In the aluminium foot of a gas cartridge, a PTFE film closes each of two ports until a hollow pin pierces it. Something has to hold that film in place for good. Measure down from the shoulder that the film's rim lies against. The film is 9.4 mm in diameter and 0.1 mm thick. An O-ring, 5 x 1.5 mm, presses on it from above and must seal against it in storage. The port below the shoulder is bored 9.5 H7 for 1.6 mm, then widens to 10 mm. The pin's 3.92 mm stem passes through the middle. A 7 mm clip on the pin comes up against your part exactly 1.6 mm below the shoulder and pushes with up to 50 N while the valve opens against 15 bar. The gas is dry and very pure, so no glue. We need 10,000 a year.

A plain pressed ring does the whole job without glue or thread. I turn it from 6061 bar, the foot's own kind of metal, so the fit stays the same as the temperature changes.

The outside is 9.54 mm in a 9.5 H7 bore. That interference holds it against the push of the O-ring; the clip only presses it further home. A small chamfer on the film side, 0.15 mm deep and 0.3 mm long, leads it in.

The thickness follows from the film and the clip: 1.6 less 0.1 is 1.5 mm. Pressed home, the ring pinches the film's rim and its lower face lies where the clip must meet it.

The bore is the real choice. At 4.5 mm it clears the stem by 0.29 mm all round. It is also smaller than the O-ring's 5 mm bore, so flat metal backs the film under the whole ring. The clip gets a flat band from 4.5 to 7 mm to push on.

The part in CadQuery (millimetres):

```python
"""Seal retainer, drawn upward from its lower face, where the clip meets it; the foot's shoulder is at z = 1.6."""

import cadquery as cq

LEAD_IN = 0.3  # at close fits
RETAINER_D, RETAINER_TIGHT, RETAINER_BORE, RETAINER_H = 9.5, 0.04, 4.5, 1.5


def turned(*outline):
    """A solid of revolution about z, from (diameter, height) corners."""
    return (
        cq.Workplane("XZ")
        .polyline([(d / 2, z) for d, z in outline])
        .close()
        .revolve(360, (0, 0, 0), (0, 1, 0))
    )


d = RETAINER_D + RETAINER_TIGHT

result = turned((RETAINER_BORE, 0), (d, 0), (d, RETAINER_H - LEAD_IN), (d - LEAD_IN, RETAINER_H), (RETAINER_BORE, RETAINER_H))
```
